The front lever of a drive tray must stay shut until finger and thumb release it. In mm: x right and z up from the tray's centre, y back from the housing's front face, lever shut.

- Housing's right wall: x 38.7–40, with a window y 2.3–6.6, z ±3. A 25 N pull on the lever puts 22 N on it.
- Lever's socket, entered from behind: grooves at x 23.75–25.95, z ±4.6, y 9–15.5; an edge at y 3 can hold the part.
- Lever's front: slot x 27.2–34.3, z ±5.7, y −8.4 to −6. Behind it, a wall at x 34.8, y −6 to −0.5, stops the part's outward swing. The thumb rests on a fin at x 15, which ends at y −15.7.
- A steel coil, 4 across and 9.5 long when free, pushes outward at y 6 from within a 6.9 gap.
- Release at no more than 10 N; re-engage by itself on closing.
- Room: y −20 to 22.3.
- HB plastic allowed below 4 g.

A hairpin gives hinge, spring and catch in one moulding. Acetal suits the repeated bending, and at under 2 g its HB rating is allowed.

The inner leg slides into the lever's grooves, and a barb holds it. A loop 10.9 across, with legs 2 thick, carries the outer leg, which runs forward through the slot to a tab opposite the thumb's fin. Squeezing the tab draws the catch inward until it leaves the window; the slot's edge stops it before the loop is overstrained. The force is estimated at 5 N and has to be tested.

The catch enters the wall by its full 1.3. It swings forward as it draws in, so it starts 0.65 behind the window's edge and its face is relieved by 20°. A ramp behind it lets the lever close without a finger. At 22 N its 5 × 2.2 section sees 2 MPa in shear. Two pegs hold the coil, which keeps the catch home as the plastic relaxes.

CAD program (CadQuery, mm):

```python
"""Latch."""

from math import radians, tan
import cadquery as cq

WIDTH = 80
SIDE = WIDTH / 2
WALL = 1.3
PLAY = 0.1
DRAFT = 0.6
KEEPER_Y = (2.3, 6.6)
BARB, BARB_LAND, BARB_L = 0.6, 0.5, 2.6
LEAF, LOOP, LOOP_R, LATCH_Z = 2, (29.3, 16.3), 5.45, 4.4
LEG_IN, LEG_OUT = LOOP[0] - LOOP_R, LOOP[0] + LOOP_R
TAB_X = (31.2, 33.2)
TAB_Y = -14.5
TAB_R = 1.2
TAB = [(LEG_OUT - LEAF, -1), (TAB_X[0], -4), (TAB_X[0], TAB_Y), (34.1, TAB_Y), (34.1, -13), (TAB_X[1], -12), (TAB_X[1], -5), (LEG_OUT, -2.7)]
CATCH_GAP = 0.65  # room behind the keeper for the catch, which swings forward as it draws in
CATCH_Y, CATCH_Z, CATCH_RELIEF, CATCH_RAMP_TO = KEEPER_Y[0] + CATCH_GAP, 2.5, 20, 9.8
CATCH_CORE, CATCH_CORE_D, LATCH_BARB = (36, 5.1), 2, 0.8
COIL_Y = 6
COIL_L, PEG_D, PEG_L = 2 * (LOOP_R - LEAF), 2.6, 1
SOCKET_FROM = 3
GROOVE_FROM = 9


tip_y, barb_y = CATCH_Y + WALL * tan(radians(CATCH_RELIEF)), SOCKET_FROM - 2 * PLAY

latch = (
    cq.Workplane("XY")
    .moveTo(LEG_OUT, LOOP[1])
    .threePointArc((LOOP[0], LOOP[1] + LOOP_R), (LEG_IN, LOOP[1]))
    .lineTo(LEG_IN, GROOVE_FROM)
    .lineTo(LEG_IN + LEAF, GROOVE_FROM)
    .lineTo(LEG_IN + LEAF, LOOP[1])
    .threePointArc((LOOP[0], LOOP[1] + LOOP_R - LEAF), (LEG_OUT - LEAF, LOOP[1]))
    .polyline(TAB, includeCurrent=True)
    .close()
    .extrude(LATCH_Z, taper=DRAFT)
    .mirror("XY", union=True)
)
latch = latch.faces("|Z").edges("<Y").fillet(TAB_R)

# catch: it swings forward as it draws in, so its face is relieved; a pull still turns it outward
catch = (
    cq.Workplane("XY")
    .polyline([(LEG_OUT - LEAF / 2, CATCH_Y), (SIDE - WALL, CATCH_Y), (SIDE, tip_y), (SIDE, tip_y + BARB_LAND), (LEG_OUT - LEAF / 2, CATCH_RAMP_TO)])
    .close()
    .moveTo(*CATCH_CORE)
    .circle(CATCH_CORE_D / 2)
    .extrude(CATCH_Z, both=True)
)

# a barbed tongue holds the latch in the handle
tongue = (
    cq.Workplane("XY")
    .polyline([(LEG_IN + LEAF, GROOVE_FROM + LEAF), (LEG_IN, GROOVE_FROM + LEAF), (LEG_IN, barb_y), (LEG_IN - LATCH_BARB, barb_y),
               (LEG_IN - LATCH_BARB, barb_y - BARB_LAND), (LEG_IN + BARB / 2, barb_y - BARB_L), (LEG_IN + LEAF, barb_y - BARB_L)])
    .close()
    .extrude(CATCH_Z, both=True)
)
latch = latch.union(catch).union(tongue)

for side in (-1, 1):  # pegs for the coil
    root = cq.Plane(origin=(LOOP[0] + side * (COIL_L / 2 + PLAY), COIL_Y, 0), xDir=(0, 1, 0), normal=(-side, 0, 0))
    latch = latch.union(cq.Workplane(root).circle(PEG_D / 2).extrude(PEG_L, taper=10))

result = latch
```
